A cordless mitre saw's motor, 60 mm across and 56 mm long, stands bare on the side of its gear case, and this cover keeps chips and fingers off it while its fan draws air. Measured along the motor's axis from the gear case's flat face, the motor's free end lies at 56 mm and has M4 threads 20 mm either side of the axis; three 2.8 mm leads come out side by side at 21 mm, 55° round from one thread, and the handle passes round the motor 36.5 mm from the axis but leaves it open from about 45° to 155° on from the leads, toward the other thread. The cover bears no load beyond knocks, works in dust at −10 to 40 °C, and is made 20,000 times a year.

A plain cup does the job, injection moulded in glass-filled nylon with a 2.5 mm wall. Its 70 mm diameter leaves 1.5 mm to the handle. Inside, 1.5 to 2.5 mm stays free round the motor, and draft lets the core draw out of the open end.

The cup is 64 mm long. That leaves 5.5 mm behind the motor, where air from four slots, each 45 × 3 mm, can spread. It leaves through five notches in the rim, 11 mm wide and 10 mm high. Inlet and outlet both come to about 530 mm², so neither throttles the other. Four notches face the open side; the fifth has only the narrow gap to the handle.

A sixth notch, 24 mm high, lets the cup slide on over the leads. Two bosses reach down to the motor's end for the M4 screws, whose heads sink into recesses. The end's outer edge has a 9 mm radius against knocks.

The part in CadQuery (millimetres):

```python
"""Motor housing."""

import cadquery as cq

DRAFT, WALL = 1, 3
DRIVE_ANGLE = 145  # where the leads come out, in degrees about the motor's axis
MOTOR_D = 60
MOTOR_LENGTH = 56

MOTOR_PITCH = 20
MOTOR_STUDS = [(0, s * MOTOR_PITCH) for s in (-1, 1)]


def make_motor_housing():
    length, r = MOTOR_LENGTH + 8, MOTOR_D / 2 + 5
    skin = 2.5
    top = cq.Plane(origin=(0, 0, length), xDir=(1, 0, 0), normal=(0, 0, -1))

    def studs(d, depth, draft=DRAFT):
        return cq.Workplane(top).pushPoints(MOTOR_STUDS).circle(d / 2).extrude(depth, taper=draft)

    body = cq.Workplane("XY").circle(r).extrude(length, taper=DRAFT).faces(">Z").edges().fillet(9)
    room = (
        cq.Workplane("XY")
        .circle(r - skin)
        .extrude(length - skin, taper=DRAFT)
        .faces(">Z")
        .edges()
        .fillet(9 - skin)
        .cut(studs(14.5, length - MOTOR_LENGTH))
    )
    body = body.cut(room)
    body = body.cut(studs(9.5, length - MOTOR_LENGTH - WALL))
    body = body.cut(studs(4.5, length - MOTOR_LENGTH, draft=0))

    # air in
    body = body.cut(cq.Workplane(top).rarray(1, 6, 1, 4).slot2D(45, 3).extrude(3))

    for a, high in ((DRIVE_ANGLE, 24), *((a, 10) for a in range(220, 330, 25))):  # the leads, and air out
        window = (
            cq.Workplane("XY")
            .transformed(rotate=(0, 0, a))
            .center(r - 0.25, 0)
            .rect(8.5, 11)
            .extrude(high, taper=2)
        )
        body = body.cut(window)
    return body


result = make_motor_housing()
```
